The torch lifter of our plasma gantry is a slim upright box with a screw inside and a stepper motor on top. I'm after the plate that closes the box and carries the motor.

All sizes count from the screw's axis, y to the rear. The plate rests on the upper edge of a back plate, y 28.5 to 38.5 and 97 wide, with M5 threads at x ±39, y 33.5. A sheet cover reaches x ±50 and y −14, and ends just below. Above comes a 59 mm square motor mount with four M5 screws on a 47.14 mm square, which reach 8 mm into your part. A coupling, 19 across, turns on the axis and rises into it. A switch lead comes up at x 41, y 22.5; its plug is 10 across and has to pass.

The torch's slide rises to 2 mm below. The motor weighs 1.1 kg and gives 1 N m. Spatter and mist. 500 a year.

The motor overhangs its support: its axis is 33.5 mm ahead of the two screws in the back plate. With 1.1 kg that is only 0.4 N m, so thread depth and not strength sets the thickness. The motor's screws reach 8 mm in; a 10 mm plate takes them and lets none come out below, where the slide passes.

The outline is laser-cut from 6061: 100 wide over the box, like the cover, with a 59 mm nose to the front that carries the motor mount fully. It is anodised against the mist.

A 22 mm hole leaves the coupling 1.5 mm all round. Four M5 threads match the motor, and two 5.5 mm holes take the screws into the back plate. The switch's plug passes through an 11 mm hole, which stays clear of the motor mount and of the screw head next to it. Holes and threads are made in a jig.

The model, in build123d:

```python
"""Lifter top. The screw's axis stands at x = 0, y = -52, so y is the brief's less 52; z = 0 is the underside."""

from build123d import *

NEMA = 57
NEMA_HOLES = 47.14
NEMA_SCREWS = [(a * NEMA_HOLES / 2, b * NEMA_HOLES / 2) for a in (-1, 1) for b in (-1, 1)]
PLATE_T = 9.5
PLATE_BACK = -4
PLATE_FRONT = PLATE_BACK - PLATE_T
LIFTER_HALF = 50
LIFTER_FRONT = -66
BASE_T = 10
TOP_SCREW_X = 39
TOP_T = 10
SCREW_Y = -52
Z_SWITCH_AT = (41, -29.5)
COUPLING_D = 19
Z_PLUG_HOLE = 11  # the Z switch's moulded M8 plug passes through the lifter's top, and a split bush shuts the hole round its lead
CLEAR = {3: 3.4, 4: 4.5, 5: 5.5, 6: 6.6, 8: 9}
UP = (0, 0, 1)
RIGHT = (1, 0, 0)
BACK = (0, 1, 0)
UNDER = (Align.CENTER, Align.CENTER, Align.MAX)
SIDES = (-1, 1)


def facing(point, out):
    """A place at the point whose z axis looks along out."""
    return Location(Plane(origin=point, z_dir=out, x_dir=BACK if abs(out[0]) > 0.9 else RIGHT if abs(out[0]) < 1e-9 else UP))


def drilled(points, out, d, depth):
    """Holes that go in from the points, on a face that looks along out."""
    with Locations(*[facing(p, out) for p in points]):
        Cylinder(d / 2, depth, align=UNDER, mode=Mode.SUBTRACT)


def rounded(plane, corners):
    """An outline on the plane from its corners (x, y, radius)."""
    with BuildSketch() as outline:
        Polygon(*[c[:2] for c in corners], align=None)
        for x, y, radius in corners:
            if radius:
                fillet(outline.vertices().sort_by_distance((x, y, 0))[0], radius)
    return plane * outline.sketch


BASE_MID = PLATE_FRONT - BASE_T / 2

nose, tip = NEMA / 2 + 1, SCREW_Y - NEMA / 2 - 1
half = [(nose, tip, 4), (nose, LIFTER_FRONT, 6), (LIFTER_HALF, LIFTER_FRONT, 3), (LIFTER_HALF, PLATE_FRONT, 1)]
with BuildPart() as top:
    extrude(rounded(Plane.XY, [*half, *[(-x, y, r) for x, y, r in reversed(half)]]), amount=TOP_T, dir=UP)
    drilled([(0, SCREW_Y, TOP_T)], UP, COUPLING_D + 3, TOP_T)
    drilled([(x, SCREW_Y + y, TOP_T) for x, y in NEMA_SCREWS], UP, 5, TOP_T)
    drilled([(s * TOP_SCREW_X, BASE_MID, TOP_T) for s in SIDES], UP, CLEAR[5], TOP_T)
    drilled([(*Z_SWITCH_AT, TOP_T)], UP, Z_PLUG_HOLE, TOP_T)

result = top.part
```
